One conductor of a Venus lander's metre-band antenna winds upward round sixteen insulating posts. The posts stand every 22.5 degrees, with 18 mm wide faces at radius 384.8 mm. The radio layout asks for a right-handed helix with a lead of 376 mm. Counted from the first screw, the conductor starts 25 degrees before it and ends 333 degrees after it. Fifteen M3 threaded holes, one in each post from 0 to 315 degrees, follow the helix; the first is 1,343.5 mm above the ground. The top must end level at 1,696 mm, where a wire joins all conductors. It sees 170 g downward, cold, then gas at 490 °C. Four of this length are needed a year.

At metre wavelengths the current runs in a skin of less than 0.1 mm, so thickness is a matter of stiffness. I use a 2 mm strip of titanium grade 2, 33 mm high, standing on edge against the load. Between posts, 151 mm apart, it weighs about 45 g and puts only 75 N on a screw at 170 g.

The strip lies on a cylinder all along, so it unrolls flat: it is laser-cut as a straight band and rolled at the helix angle to an inside radius of 385 mm. The top is cut level at 1,696 mm for the joining wire. Fifteen 3.4 mm holes along the middle take the M3 screws, and paint follows.

The lower 168 mm has no screw. Hanging free at 170 g it would bend at about 19 MPa, which is harmless.

CAD program (build123d, mm):

```python
"""Long antenna strip."""

from collections import namedtuple
from math import cos, radians, sin
from build123d import *

Bore = namedtuple("Bore", "at along d depth thread pitch ream", defaults=(0, 0, False))  # thread: its tapped length
CLEAR = {1.6: 1.8, 3: 3.4, 4: 4.5, 5: 5.5, 6: 6.6, 8: 9, 10: 11}  # ISO 273 clearance holes
SPACERS = 16
SPACER_TOP = 1681
ANTENNA_R, ANTENNA_RING_T = 385, 15
STRIP_W = 33
STRIP_T = 2
STRIP_LEAD = 376
STRIP_Z = 1327
STRIP_STARTS, STRIP_ENDS, STRIP_SCREWS = (-25, -3, 42), (333, 345, 345), [360 * k / SPACERS for k in range(SPACERS - 1)]


def polar(r, azimuth, z=0):
    return Vector(r * cos(radians(azimuth)), r * sin(radians(azimuth)), z)


def facing(at, direction):
    return Plane(origin=at, z_dir=direction).location


def outline(points, plane=Plane.XZ, radii=()):
    """A closed sketch through the points; radii pairs corners with their roundings."""
    face = Face(Wire.make_polygon(points))
    for corner, radius in radii:
        face = face.fillet_2d(radius, [face.vertices().sort_by_distance((*corner, 0))[0]])
    return plane * (face if face.normal_at().Z > 0 else -face)


def band(radius, thickness, low, high):
    return outline([(radius, low), (radius + thickness, low), (radius + thickness, high), (radius, high)])


def drilled(bores):
    """The metal that these holes take out."""
    solids = []
    for b in bores:
        core = round(b.d - b.pitch, 1) / 2 if b.thread else b.d / 2
        thread = [(b.d / 2, b.thread), (core, b.thread)] if b.thread else []
        section = outline([(0, 0), (b.d / 2, 0), *thread, (core, b.depth), (0, b.depth + 0.6 * core)])
        solids.append(facing(b.at, b.along) * Solid.revolve(section, 360, Axis.Z))
    return solids


def strip_z(angle):
    return STRIP_Z + STRIP_LEAD * angle / 360


STRIP_HOLES = [[Bore(polar(ANTENNA_R + STRIP_T, a, strip_z(a) + STRIP_W / 2), polar(-1, a), CLEAR[3], 4) for a in STRIP_SCREWS if a > start] for start in STRIP_STARTS]
start = STRIP_STARTS[0]
end = STRIP_ENDS[0]
holes = STRIP_HOLES[0]

turns = (end - start) / 360
section = Rot(0, 0, start) * band(ANTENNA_R, STRIP_T, strip_z(start), strip_z(start) + STRIP_W)
path = Rot(0, 0, start) * Edge.make_helix(STRIP_LEAD, STRIP_LEAD * turns, ANTENNA_R, (0, 0, strip_z(start)))
with BuildPart() as strip:
    sweep(section, path, is_frenet=True)
    split(bisect_by=Plane.XY.offset(SPACER_TOP + ANTENNA_RING_T), keep=Keep.BOTTOM)
    add(drilled(holes), mode=Mode.SUBTRACT)

result = strip.part
```
